Each clamp on our feeding beam is pushed out by a level air cylinder. I need the upright that carries the cylinder's front end and, on top, a long bar with valves.

Datum is the cylinder's axis. The beam's top is 83.5 mm below it; the beam is 17 mm thick and can be drilled from beneath. The cylinder's front is 54 mm square with four M6 threads on a 38 mm square and a 35 mm collar, 20 long, round the rod. The rod runs on through the upright. The valve bar's underside is 70 mm above the axis; the bar has 9 mm holes for one screw per upright.

The cylinder pushes with 754 N and pulls with 633. Along the rod there is 25 mm of room for the upright. The air is oily. 480 a year.

All the interfaces lie on one upright plane or on its two ends, so a single flat plate will do. It is cut by laser from 20 mm S355, and only the foot is milled, as it sets the cylinder level.

The plate is 60 wide, just over the 54 mm cylinder. A 35.5 mm hole centres the collar, and four 6.6 mm holes take the cylinder's screws from the rod side.

At the foot the push makes 754 × 83.5 = 63 N m. Beside the two M8 threads 44 mm of width is left there, which sees 21 MPa. The two screws come up through the beam at mid thickness, 10 mm from the edge it tips on, and hold about 3.2 kN each.

Above the cylinder the plate narrows to a 26 mm neck, which ends 70 mm above the axis in one M8 thread for the valve bar. The plate is blackened.

CAD program (CadQuery, mm):

```python
"""Cylinder post, drawn lying on the face that meets the cylinder: the origin is on the cylinder's axis, y is up, and z runs along the rod."""

import cadquery as cq

BOTH = (-1, 1)
WELD_STOCK = 3
PITCH = {8: 1.25}  # ISO 261
CLEAR = {6: 6.6}  # ISO 273
GUIDE_30_HIGH = 42  # ISO 12090 size 30
PUSHER_HOLES, PUSHER_COLLAR = 38, 35  # ISO 15552
SHOULDER_Z = 620
X_PAD_SEAT = 24.5
X_RAIL_Z = SHOULDER_Z + X_PAD_SEAT
GIRDER_H = 50
SADDLE_H, SADDLE_SEAT = 40, 5.5
Y_PAD_SEAT = 9.5
SADDLE_Z = X_RAIL_Z + GUIDE_30_HIGH
GIRDER_Z = SADDLE_Z + SADDLE_H - SADDLE_SEAT
Y_RAIL_Z = GIRDER_Z + GIRDER_H + Y_PAD_SEAT
BEAM_Z = Y_RAIL_Z + GUIDE_30_HIGH
BEAM_T = 17
PLATE_Z = BEAM_Z - WELD_STOCK
BEAM_TOP = PLATE_Z + BEAM_T
SLIDE_Z = BEAM_TOP
PUSHER_Z = 920
POST_W, POST_T, POST_SHOULDER, POST_NECK, POST_TOP, POST_SCREWS = 60, 20, 952, 26, 990, 18


def tapped(size, held):
    """The cutter for a tapped hole that starts at the origin and runs along +y."""
    pitch = PITCH[size]
    d = round(size - pitch + 0.01, 1)
    depth, tap_depth = held + 5 * pitch, held + 2 * pitch
    return (
        cq.Workplane("XY")
        .polyline([
            (0, 0),
            (size / 2, 0),
            (size / 2, tap_depth),
            (d / 2, tap_depth),
            (d / 2, depth),
            (0, depth + 0.3 * d),
        ])
        .close()
        .revolve(360, (0, 0, 0), (0, 1, 0))
    )


def make_cylinder_post():  # takes an ISO 15552 cylinder of 40 bore
    foot, shoulder, top = SLIDE_Z - PUSHER_Z, POST_SHOULDER - PUSHER_Z, POST_TOP - PUSHER_Z
    half = [(POST_W / 2, foot), (POST_W / 2, shoulder), (POST_NECK / 2, shoulder), (POST_NECK / 2, top)]
    piece = (
        cq.Workplane("XY")
        .polyline(half + [(-x, y) for x, y in reversed(half)])
        .close()
        .extrude(POST_T)
        .edges("|Z")
        .edges("not (<Y or >Y)")
        .fillet(6)
    )

    piece = piece.cut(
        cq.Workplane("XY")
        .rarray(PUSHER_HOLES, PUSHER_HOLES, 2, 2)
        .circle(CLEAR[6] / 2)
        .extrude(POST_T)
    )
    piece = piece.cut(cq.Workplane("XY").circle((PUSHER_COLLAR + 0.5) / 2).extrude(POST_T))

    screw = tapped(8, 14)
    for s in BOTH:
        piece = piece.cut(screw.translate((s * POST_SCREWS, foot, POST_T / 2)))
    return piece.cut(screw.rotate((0, 0, 0), (0, 0, 1), 180).translate((0, top, POST_T / 2)))


result = make_cylinder_post()
```
